This part gives a thin steel member a deep M12 thread. One product uses three, so 180 a year: two behind a sprung bumper bar, one on a cart clamp.

Bumper, measured from the bar's inner face:
- The bar is 6 mm thick and has a 13.5 hole at each place.
- A guide shaft, 16 diameter and 120 long under its head, ends in an M12 thread 18 long. Its shoulder must seat on this part.
- The shaft slides in a bushing 70 long, whose front face is 76 from the bar. The shaft's head rests on the bushing's rear face when the bumper is out.
- A coil spring of 22 outside diameter surrounds the shaft and pushes on this part.
- Both shafts must be parallel.

Clamp: an M12 thrust screw passes through an 8 mm leg with a 13.5 hole, and presses with up to 13 kN.

The guide shaft fixes the length: 76 + 70 - 120 = 26 mm from the bar to the shaft's shoulder. That also takes the 18 mm thread with room to spare. The outside is 26 mm too, which gives the 22 mm spring a full seat and leaves a 7 mm wall round the thread for welding.

At the clamp, 13 kN over 26 mm of M12 thread is about 13,000 / (π x 12 x 26 / 2) = 27 MPa, so S235 is enough and welds easily. One length serves all three places.

It is turned from bar and parted off 27 mm long, with a 1.5 mm chamfer at the free end. Facing after welding takes off 1 mm, which leaves the 26 mm length and the 0.5 mm chamfer as drawn. The thread waits until after welding, since heat would tilt a finished one. Both bumper bosses are then faced, drilled and tapped in one setting, which makes the shafts parallel. The hole in the member behind lets the tap run out.

The part in CadQuery (millimetres):

```python
"""Weld boss."""

import cadquery as cq

FRONT_Y = -335
FRONT_T = 10
BUMPER_Y = -445
RUBBER_T = 12
BAR_T = 6
BAR_Y = BUMPER_Y + RUBBER_T + BAR_T  # the bar's inner face
GUIDE_L = 120
SLIDE_L = 70
SLIDE_FLANGE = 6
SLIDE_Y = FRONT_Y - FRONT_T - SLIDE_FLANGE
SEAT_D, SEAT_L = 26, SLIDE_Y + SLIDE_L - GUIDE_L - BAR_Y


def turned(*points):
    """A solid of revolution about z through (diameter, z) corners."""
    return (
        cq.Workplane("XZ")
        .polyline([(d / 2, z) for d, z in points])
        .close()
        .revolve(360, (0, 0, 0), (0, 1, 0))
    )


result = turned((12, 0), (SEAT_D, 0), (SEAT_D, SEAT_L - 0.5), (SEAT_D - 1, SEAT_L), (12, SEAT_L))
```
